The upper run of a rubber track sags between its end wheels, and needs something to glide on. Please design that support; we need 80 a year.

The datum is the middle of the steel plate below, on its upper face. The plate is 580 mm long, 120 wide and 8 thick, with M8 threads on its centre line at -240, 0 and 240 mm. The belt's inner face passes 25.5 mm above the plate. Two rows of guide horns hang 15 mm down from the belt, with 28 mm clear between the rows.

The belt runs either way at 17 m/min, under water, in gritty silt. Its upper run weighs about 4 kg, plus the mud on it. Horns and belt must never meet a screw head, even after some wear.

The part has to carry little weight but endless rubbing in grit, without lubrication. HDPE slides well when wet, doesn't rust and spares the belt. A bar is sawn to length and milled.

- **Section:** 25 x 25 mm. That leaves 1.5 mm to the horns on each side, and 0.5 mm under a straight belt, so it carries only the sag.
- **Ends:** both slope at 45° over the full height, so the belt's links ride up from either direction. The base keeps the plate's 580 mm.
- **Screw holes:** three 11 mm holes take steel sleeves 12 mm long. The 15 mm counterbores are 13.3 deep, which leaves 11.7 mm of plastic. The sleeve stands 0.3 mm proud, so the screw clamps steel and doesn't loosen as the plastic creeps.
- **Wear:** an M8 head on the sleeve ends 20 mm above the plate, so 5 mm can wear away before the belt touches it.

The part in FreeCAD (millimetres):

```python
"""Slide."""

import FreeCAD as App
import Part
from FreeCAD import Vector

TOP_HALF = 290
SLIDE_XS, SLIDE_W, SLIDE_H, SLIDE_SINK, SLIDE_SLEEVE = (-240, 0, 240), 25, 25, 13.3, 11

profile = [(-TOP_HALF, 0), (TOP_HALF, 0), (TOP_HALF - SLIDE_H, SLIDE_H), (SLIDE_H - TOP_HALF, SLIDE_H)]
points = [Vector(x, -SLIDE_W / 2, z) for x, z in profile]
piece = Part.Face(Part.makePolygon([*points, points[0]])).extrude(Vector(0, SLIDE_W, 0))

for x in SLIDE_XS:
    hole = Part.makeCylinder(SLIDE_SLEEVE / 2, SLIDE_H + 2, Vector(x, 0, -1))
    counterbore = Part.makeCylinder(7.5, SLIDE_SINK + 1, Vector(x, 0, SLIDE_H - SLIDE_SINK))
    piece = piece.cut(hole).cut(counterbore)

result = piece
Part.show(result)
```
